Between a removable dust box and the fan's duct in a robot cleaner, the air must not leak past the filter. The duct ends in a flat face about 63 mm long and 48 high, with a central window of 52 x 38. Opposite, on the same centre, sits the filter, 58 x 42 mm, in a soft frame 2.5 mm wide. Its face is 2.9 mm from the duct's, and the box's wall round it is 2.5 to 3.0 mm away. Below the filter there is no flat wall, only the box's bottom edge, which is rounded at 2 mm and curves away from the duct. At one end of the filter that wall is cut back for a finger. The box slides past lengthwise each time it is taken out, and suction reaches 2,700 Pa. We build 150,000 robots a year, with one seal in each.

A foam ring suits a gap that varies by half a millimetre and a box that slides past, since it needs little force to close. It is bonded to the duct, so it stays put when the box is drawn.

At 4 mm thick, it is squeezed to 2.9 on the filter's frame, about a quarter, and a little more where the wall stands closest. That takes up the wall's slope without making the drawer stiff.

The outside is 62 x 46 mm, 2 mm beyond the filter all round, so it bears on both frame and wall. Along the bottom the box's edge rounds away: halfway across the foam's 2 mm there the gap is 3.1 mm, which still squeezes it by 0.9 mm, but at the rim it is about 3.9 mm, which squeezes it by hardly 0.1 mm. So only the half next to the frame can be counted on. At the finger notch there is no wall, and there the frame alone must seal. So the hole is 52 x 36, half a millimetre inside the frame's opening on each side, and the foam covers the frame's full width. Both outlines have rounded corners and are cut from sheet in one stroke.

The part in build123d (millimetres):

```python
"""Duct gasket."""

import math
from build123d import *

DRAFT = 0.6  # of most moulded walls
GASKET_OUT, GASKET_IN, GASKET_T = (62, 46, 4), (52, 36, 3), 4  # width, height, corner


def polygon(points, r=0):
    face = Face(Wire.make_polygon([(x, y, 0) for x, y in points]))
    return face.fillet_2d(r, face.vertices()) if r else face


def rect(x0, x1, y0, y1, r=0):
    (x0, x1), (y0, y1) = sorted((x0, x1)), sorted((y0, y1))
    return polygon([(x0, y0), (x1, y0), (x1, y1), (x0, y1)], r)


def oblong(x, y, w, h, r=0):
    return rect(x - w / 2, x + w / 2, y - h / 2, y + h / 2, r)


def prism(sketch, z0, z1, draft=DRAFT, on=Plane.XY, r=0):
    """The sketch at z0 of the plane, extruded to z1 and narrowing on the way; r rounds the edges of that end."""
    way = math.copysign(1, z1 - z0)
    solid = Solid.extrude(sketch.face().translate((0, 0, z0)), (0, 0, z1 - z0))
    if draft:
        walls = [f for f in solid.faces() if abs(f.normal_at().Z) < 0.5]
        solid = solid.draft(walls, Plane((0, 0, z0), z_dir=(0, 0, way)), draft)
    if r:
        solid = solid.fillet(r, at_level(solid, z1))
    return solid.transform_shape(on.reverse_transform)


def at_level(shape, z):
    """Its edges that lie flat at that height."""
    return shape.edges().filter_by(lambda edge: all(abs((edge @ t).Z - z) < 1e-4 for t in (0, 0.4, 1)))


def pad(sketches, z0, z1, draft=DRAFT, on=Plane.XY, mode=Mode.ADD, r=0):
    add([prism(s, z0, z1, draft, on, r) for s in (sketches if isinstance(sketches, list) else [sketches])], mode=mode)


with BuildPart() as gasket:
    pad(oblong(0, 0, *GASKET_OUT) - oblong(0, 0, *GASKET_IN), 0, GASKET_T, 0)

result = gasket.part
```
